This poppet opens and shuts a relief valve at 184 or 207 bar. Measure from the sharp edge of its seat, a 1.5 mm hole.

It slides in a 5 mm bore that begins at the seat and is at least 5.5 mm long. The oil it releases, up to 1.1 l/min, has to get past it along that bore to a vent 9.5 mm or more above the seat. A spring, 4.7 mm outside and 2.9 inside, pushes it shut with up to 37 N. The spring, or a shim under it, should start 4.5 mm above the seat, and its far end rests on a screw at 17.8 mm in two valves and 18 in the other two. Lift must be limited to about 1 mm without crushing the spring. We need 12,000 a year, all alike, running in mineral oil.

Three features on one axis do the work. A cone of 60 degrees closes on the seat's edge. A 4.9 mm guide, 3 mm long, centres it in the bore with 0.1 mm of play and carries the spring on its back at 4.5 mm. A 2.5 mm stem runs up inside the spring to 17 mm and meets the screw after 0.8 or 1.0 mm of lift, so the spring never closes up.

Oil passes the guide on two flats, 3.6 mm apart. They open about 3.3 mm² in the bore, but the spring's end coil lies over most of that and leaves about 1.1 mm² along the wall. That is less than the 1.77 mm² of the seat, yet 1.1 l/min at 184 bar takes only about 0.14 mm² between cone and seat, so neither guide nor spring throttles the valve. The spring still bears on the rounded ends between them.

I turn it from 42CrMo4 from both ends, mill the flats, harden it, and grind cone and guide. A cone that ran out of true with its guide would leak.

CAD program (OpenSCAD, mm):

```openscad
// Relief poppet.

$fn = 96;

JET_D = 1.5;
CONE_ANGLE = 30;
CONE_TIP = 0.7;
POPPET_D = 4.9;
POPPET_FLATS = 3.6;
POPPET_RIM = 1.5;
POPPET_BACK = 4.5;
POPPET_END = 17;
POPPET_STEM_D = 2.5;

// Revolves (diameter, z) points about z, closed to the axis.
module solid(profile) {
    rotate_extrude()
        polygon([
            [0, profile[0][1]],
            for (p = profile) [p[0] / 2, p[1]],
            [0, profile[len(profile) - 1][1]]
        ]);
}

POPPET_CONE = [for (d = [CONE_TIP, POPPET_STEM_D]) [d, (d - JET_D) / 2 / tan(CONE_ANGLE)]];
POPPET_NOSE = concat(POPPET_CONE, [[POPPET_STEM_D, POPPET_RIM], [POPPET_D, POPPET_RIM]]);
POPPET_TAIL = [
    [POPPET_D, POPPET_BACK],
    [POPPET_STEM_D, POPPET_BACK],
    [POPPET_STEM_D, POPPET_END - 0.3],
    [POPPET_STEM_D - 0.6, POPPET_END]
];

intersection() {
    solid(concat(POPPET_NOSE, POPPET_TAIL));
    cube([2 * POPPET_D, POPPET_FLATS, 3 * POPPET_END], center = true);  // oil passes the guide on two flats
}
```
